Between a bath's tank and the steel deck above it we need a seal against vapour and splashes. The liquid is water, glycol mix or silicone oil, from -20 to 200 °C, practically without pressure.

All positions are from the tank's centre. Its flange is 200 × 316 mm with 30 mm corners. The tank's inside is 160 × 284 mm with 32 mm corners, and its upper edge rounds into the flange with a 4.9 mm radius. The deck is flat over the whole flange.

Eight M4 studs at x ±92.5, y ±40 and ±120 pull the flange up. A steel ring round each, 9 mm across and 1.5 mm high, fixes the gap at 1.5 mm. The cabinet's side walls stand at x ±101.3. Yearly need: 2,000.

FKM suits this joint because it bears both 200 °C and silicone oil; silicone rubber would swell in the oil. A closed-cell sponge follows thin sheet under light clamping.

It is 2 mm thick. The steel rings stop the gap at 1.5 mm, so it is squeezed by 25% however hard the nuts are tightened.

The gasket is cut flat with a steel-rule die, which wants webs of about 3 mm. Its eight holes are 9.2 mm, to clear the 9 mm rings. At 201 mm wide it keeps 3.4 mm outside each hole; at the flange's own 200 mm that would be 2.9 mm. It still clears the side walls by 0.8 mm.

The inner edge, 168 × 292 mm, lies 4 mm back from the tank's walls. There the rounded rim is within 0.1 mm of flat, so the sponge is pressed right up to its edge.

CAD program (FreeCAD, mm):

```python
"""Tank gasket. The tank's centre lies at y = -30."""

import FreeCAD as App
import Part
from FreeCAD import Vector

GASKET_T = 2
STOP_D = 9
TANK_W = 160
TANK_L = 284
TANK_R = 32
TANK_Y = -30
FLANGE_W, FLANGE_L, FLANGE_R = 200, 316, 30
TANK_STUDS = [(x, TANK_Y + y) for x in (-92.5, 92.5) for y in (-120, -40, 40, 120)]


def rounded_plate(w, l, r, t):
    """Plate centred on (0, TANK_Y, 0) with rounded upright edges."""
    plate = Part.makeBox(w, l, t, Vector(-w / 2, TANK_Y - l / 2, -t / 2))
    uprights = [e for e in plate.Edges if e.BoundBox.ZLength > t / 2]
    return plate.makeFillet(r, uprights)


def holes(places, d, depth):
    return [Part.makeCylinder(d / 2, 2 * depth, Vector(x, y, -depth)) for x, y in places]


gasket = rounded_plate(FLANGE_W + 1, FLANGE_L, FLANGE_R - 8, GASKET_T)
gasket = gasket.cut(rounded_plate(TANK_W + 8, TANK_L + 8, TANK_R + 4, 2 * GASKET_T))
gasket = gasket.cut(holes(TANK_STUDS, STOP_D + 0.2, GASKET_T))

result = gasket
Part.show(result)
```
